One housing is needed for the electronics that ride behind the rover's arm. Datum: the rear face of its mounting bar, midway between two 4.5 mm holes 44 mm apart.

It holds:
- two motor drivers, 62 × 84 × 20 mm, M3 feet on 54 × 76;
- a node board, 64 × 44, on 10 mm standoffs, feet on 56 × 36;
- a junction block, 70 × 36 × 22, feet on 56 × 24.

Leads enter from below and leave forward at the top, toward the arm. A 5 mm camera lead must be held where it goes up past the right side. That side stays open for wiring; a flat 2.5 mm cover closes it, with four 3.4 mm holes on 107 × 180 mm.

The electronics box stands 140 mm behind the datum; a connector on its front, which the housing passes as the arm travels sideways, reaches 12 mm nearer. The housing must lift off upward. The bar lies under the arm's carriage plate and comes off with the housing, so both first slide 3 mm back and 145 mm to the right. Expect dry dust, 40 °C and warm drivers; the boards are varnished.

For a single box with vents, posts and a thick pad, printing in PETG costs least: no tool and no bending.

The two drivers set the size. They stand one above the other on the rear wall, which, with room for leads above and below, makes the housing 189 mm high; their 84 mm width fits the 90 mm inside. Node and junction block face them on the front wall. At 120 mm deep there is room for leads between, and 20 mm stays free to the electronics box, but only 8 mm to its connector, and 6 mm where a driver's screw head passes it.

Walls are 2.5 mm. At the mounting bar the front wall grows to a pad 13 mm thick and 64 mm wide, so that two tapping screws find enough plastic.

The bottom is open for leads. Two triangular vents high in the front wall let the arm's leads out. More vents in the left side and slots in the top let heat out; they also let dust in, which the varnish must bear. Four posts take the cover's screws, and a notch in the top edge, 5 mm wide and 6.5 mm deep, guides the camera's lead once the cover is on. The cover does not grip the lead: even in a notch only as deep as the lead is thick it would just touch it, and the lead could slide. So a 2.5 mm cable tie is drawn tight round the lead just below the top wall and another just above, heads inward, before the cover goes on. With a 1 mm strap round it the lead measures 7 mm across, so neither tie passes the notch. The notch is 1.5 mm deeper than the lead, which leaves the lower strap 0.5 mm clear of the cover. The model still lacks both ties.

CAD program (CadQuery, mm):

```python
"""Driver housing. Open below and on the right side (+y); x runs from its front wall to the rear, z up.
The origin lies on the front wall's outer face at its lower edge, 61 mm below the brief's datum."""

import cadquery as cq

BOTH = (-1, 1)
CLEARANCE = {3: 3.4}
STAND_TOP = 528
PROFILE_H = 60
GUIDE_Z = STAND_TOP + PROFILE_H
BLOCK_TOP = 16
CARRIAGE_Z = GUIDE_Z + BLOCK_TOP
HOUSING = (120, 95, 189)
HOUSING_Z = 531
HOUSING_WALL = 2.5
HOUSING_BAR = (15, 20, 94)
COVER_Y, COVER_POST, CAMERA_LEAD_X = HOUSING[1] / 2 - HOUSING_WALL, (8, 10), 58  # the right wall is a cover
# screw spacings of the bought boards on their tapped feet
ARM_DRIVER = (54, 76)
JUNCTION = (56, 24)
NODE = (56, 36)


def slab(xs, ys, zs):
    """A block between the given coordinates."""
    return cq.Workplane("XY", origin=(xs[0], ys[0], zs[0])).box(
        xs[1] - xs[0], ys[1] - ys[0], zs[1] - zs[0], centered=False
    )


HOUSING_VENTS = ([(42, 178), (106, 178), (106, 118)], [(12, 172), (78, 110), (12, 110)], [(12, 92), (80, 92), (12, 24)], [(106, 76), (106, 12), (40, 12)])
HOUSING_PAD_Z = CARRIAGE_Z - HOUSING_BAR[1] / 2 - 2 - HOUSING_Z

# Screw places in the front and rear walls, as (y, z)
HOUSING_BAR_SCREWS = [(s * 22, HOUSING_PAD_Z) for s in BOTH]
HOUSING_DRIVERS = [(s * ARM_DRIVER[1] / 2, z + s * ARM_DRIVER[0] / 2) for z in (50, 135) for s in BOTH]
HOUSING_NODE = [(sy * NODE[0] / 2, 118 + sz * NODE[1] / 2) for sy in BOTH for sz in BOTH]
HOUSING_JUNCTION = [(s * JUNCTION[0] / 2, 26 + s * JUNCTION[1] / 2) for s in BOTH]

length, width, height = HOUSING

# The outside of housing and cover together, cut at their seam and hollowed
housing = (
    cq.Workplane("XY")
    .box(length, width, height, centered=(False, True, False))
    .edges("|Z")
    .fillet(4)
    .cut(slab((0, length), (COVER_Y, width), (0, height)))
    .cut(slab((HOUSING_WALL, length - HOUSING_WALL), (-COVER_Y, width), (0, height - HOUSING_WALL)))
)

for vent in HOUSING_VENTS:
    housing = housing.cut(
        cq.Workplane("XZ", origin=(0, -COVER_Y, 0))
        .polyline(vent)
        .close()
        .extrude(HOUSING_WALL)
        .edges("|Y")
        .fillet(4)
    )

# Posts for the cover's screws
cover_seam = cq.Workplane("XZ", origin=(length / 2, COVER_Y, height / 2))
housing = housing.union(
    cover_seam.rarray(length - 13, height - 9, 2, 2)
    .rect(COVER_POST[0] + 1, COVER_POST[0] - 1)
    .extrude(COVER_POST[1])
)

# for the camera's lead, which a cable tie under the top wall and one above it hold; deep enough to keep the lower strap off the cover
housing = housing.cut(
    slab((CAMERA_LEAD_X - 2.5, CAMERA_LEAD_X + 2.5), (COVER_Y - 6.5, COVER_Y), (height - HOUSING_WALL, height))
)

# pad for the two screws
housing = housing.union(
    cq.Workplane("XZ", origin=(0, 32, 0))
    .polyline([(1, HOUSING_PAD_Z - 9), (13, HOUSING_PAD_Z - 9), (13, HOUSING_PAD_Z + 9), (1, HOUSING_PAD_Z + 24)])
    .close()
    .extrude(64)
)

# Vents in the front wall
for s in BOTH:
    housing = housing.cut(
        cq.Workplane("YZ")
        .polyline([(s * 6, 180), (s * 38, 180), (s * 38, 148)])
        .close()
        .extrude(HOUSING_WALL)
        .edges("|X")
        .fillet(3)
    )

# Slots in the top wall
for x, y, slot in ((-16, 8, 30), (0, 0, 52), (16, -8, 30)):
    housing = housing.cut(
        cq.Workplane("XY", origin=(length / 2 + 6 + x / 1.4, y * 1.4, height - HOUSING_WALL))
        .slot2D(slot, 6, 45)
        .extrude(HOUSING_WALL)
    )

# Screw holes
front = cq.Workplane("YZ")
rear = cq.Workplane("YZ", origin=(length - HOUSING_WALL, 0, 0))
housing = (
    housing.cut(rear.pushPoints(HOUSING_DRIVERS).circle(CLEARANCE[3] / 2).extrude(HOUSING_WALL))
    .cut(front.pushPoints(HOUSING_JUNCTION + HOUSING_NODE).circle(CLEARANCE[3] / 2).extrude(HOUSING_WALL))
    .cut(front.pushPoints(HOUSING_BAR_SCREWS).circle(3.4 / 2).extrude(13))
    .cut(cover_seam.rarray(length - 13, height - 9, 2, 2).circle(2.3 / 2).extrude(COVER_POST[1]))
)

result = housing
```
